- This gear turns the driven axle of a small toy rover.
- Axle: 2.0 mm wire with a knurled seat 2.4 mm across and 3.6 mm long. The seat ends at a collar 3.4 mm across and 0.8 mm thick; the collar's face toward the seat is the datum. The gear goes on from the far end, over another knurl of 2.1 mm.
- Driving pinion: 10 teeth, module 0.4, 20 degrees, shift +0.3, 8.05 mm away, with teeth from -1.8 to +2.2 mm. Reduction 3:1.
- A larger wheel on the pinion's shaft ends at -1.8 mm and comes close to the axle; keep clear of it by 0.5 mm.
- The casing's wall is at +4.4 mm.
- When a child shoves the toy, 120 mN m comes back from the wheels, with no clutch to limit it.
- 100,000 a year.

The shove sets the size, not the motor. At a pitch radius of 6 mm, 120 mN m is 20 N on the teeth. A face of 3.2 mm gives 20 / (3.2 x 0.4 x 0.30) = 52 MPa, with 0.30 as the form factor; acetal bears 65. A 2 mm face would see 83.

The 30 teeth lie from -1.0 to +2.2 mm, fully within the pinion's length, and stay 0.8 mm from the larger wheel.

Since the teeth reach back past the collar, the gear's back is sunk 1 mm and the collar lies inside. The other side is sunk too, which leaves a web 1.2 mm thick in the middle of the rim, so the moulding shrinks evenly and stays flat. The gate is on this web.

The bore is 2.35 mm, pressed on the 2.4 mm knurl along 3.6 mm, less a lead-in of 0.3 mm, yet it passes the 2.1 mm knurl freely. A hub 4.8 mm across backs it with a wall of 1.2 mm. Its grip at 120 mN m is to be tested.

The model, in FreeCAD:

```python
"""Output gear."""

import math
import FreeCAD as App
import Part
from FreeCAD import Vector

DRAFT = 1
LEAD_IN = 0.3
OUTPUT_BORE = 2.35
GEAR_MODULE = 0.4
PRESSURE_ANGLE = 20
WHEEL_TEETH = 30
SHIFT = 0.3
TOOTH_THINNING = 0.03
ROOT_FILLET = 0.3 * GEAR_MODULE
WHEEL_ADDENDUM = 1.1
DEDENDUM = 1.3
WEB_D = 8.5
OUTPUT_FACE = 3.2  # a shove of 10 N at the tyres gives 52 MPa in these teeth, where acetal bears 65
OUTPUT_WELL, OUTPUT_HUB_D, OUTPUT_L = 1.0, 4.8, 4.6


def tan(degrees):
    return math.tan(math.radians(degrees))


def polar(radius, degrees):
    return Vector(radius * math.cos(math.radians(degrees)), radius * math.sin(math.radians(degrees)), 0)


def arc(radius, start, end):
    """An arc about the origin, between two angles."""
    return Part.Arc(polar(radius, start), polar(radius, (start + end) / 2), polar(radius, end)).toShape()


def post(tip_d, foot_z, tip_z, angle):
    """A round boss or cored hole that narrows from its foot to its tip."""
    height = abs(tip_z - foot_z)
    radii = (tip_d / 2 + height * tan(angle), tip_d / 2)
    if tip_z < foot_z:
        radii = radii[::-1]
    return Part.makeCone(*radii, height, Vector(0, 0, min(foot_z, tip_z)))


def seat(d, mouth_z, floor_z, mouth=LEAD_IN):
    """A straight hole with a lead-in at its mouth."""
    hole = Part.makeCylinder(d / 2, abs(floor_z - mouth_z), Vector(0, 0, min(mouth_z, floor_z)))
    return hole.fuse(post(d, mouth_z, mouth_z + math.copysign(mouth, floor_z - mouth_z), angle=30))


def gear_outline(teeth, shift, addendum, thinning=0.0, start_angle=0.0):
    """Involute teeth, with radial flanks under the base circle."""
    angle, pitch_r = math.radians(PRESSURE_ANGLE), GEAR_MODULE * teeth / 2
    base_r, tip_r, root_r = pitch_r * math.cos(angle), pitch_r + GEAR_MODULE * (addendum + shift), pitch_r - GEAR_MODULE * (DEDENDUM - shift)

    def half_angle(radius):
        roll = math.acos(min(base_r / radius, 1))
        return math.degrees((math.pi / 2 + 2 * shift * math.tan(angle) - thinning / GEAR_MODULE) / teeth + math.tan(angle) - angle - math.tan(roll) + roll)

    radii = [base_r + (tip_r - base_r) * step / 4 for step in range(5)]

    # each root fillet touches the root circle and the radial flank
    fillet_r = root_r + ROOT_FILLET
    fillet_angle = math.degrees(math.asin(ROOT_FILLET / fillet_r))
    flank_r = fillet_r * math.cos(math.radians(fillet_angle))

    def tooth_side(centre, side):
        """The root fillet, radial flank and involute of one side, from root to tip."""
        flank = centre + side * half_angle(base_r)
        root = flank + side * fillet_angle
        middle = polar(fillet_r, root) + polar(ROOT_FILLET, flank + side * (225 + fillet_angle / 2))
        involute = Part.BSplineCurve()
        involute.interpolate([polar(radius, centre + side * half_angle(radius)) for radius in radii])
        return [
            Part.Arc(polar(root_r, root), middle, polar(flank_r, flank)).toShape(),
            Part.LineSegment(polar(flank_r, flank), polar(base_r, flank)).toShape(),
            involute.toShape(),
        ]

    edges = []
    gap = half_angle(base_r) + fillet_angle
    for tooth in range(teeth):
        centre = start_angle + tooth * 360 / teeth
        edges += tooth_side(centre, -1)
        edges.append(arc(tip_r, centre - half_angle(tip_r), centre + half_angle(tip_r)))
        edges += reversed(tooth_side(centre, 1))
        edges.append(arc(root_r, centre + gap, centre + 360 / teeth - gap))
    return Part.Face(Part.Wire(edges))


def wheel_outline():
    return gear_outline(WHEEL_TEETH, -SHIFT, WHEEL_ADDENDUM, TOOTH_THINNING, 180 / WHEEL_TEETH)


def make_output_gear():
    """The web lies in the middle of the rim, and stops on the axle's collar.

    z = 0 is the back of the rim; the collar's face, the datum, is at z = 1.0.
    """
    web_z = OUTPUT_FACE - OUTPUT_WELL
    gear = wheel_outline().extrude(Vector(0, 0, OUTPUT_FACE))
    gear = gear.cut(post(WEB_D, 0, OUTPUT_WELL, angle=DRAFT))
    gear = gear.cut(post(WEB_D, OUTPUT_FACE, web_z, angle=DRAFT))
    gear = gear.fuse(post(OUTPUT_HUB_D, web_z, OUTPUT_L, angle=DRAFT)).removeSplitter()
    return gear.cut(seat(OUTPUT_BORE, OUTPUT_WELL, OUTPUT_L)).removeSplitter()


result = make_output_gear()
Part.show(result)
```
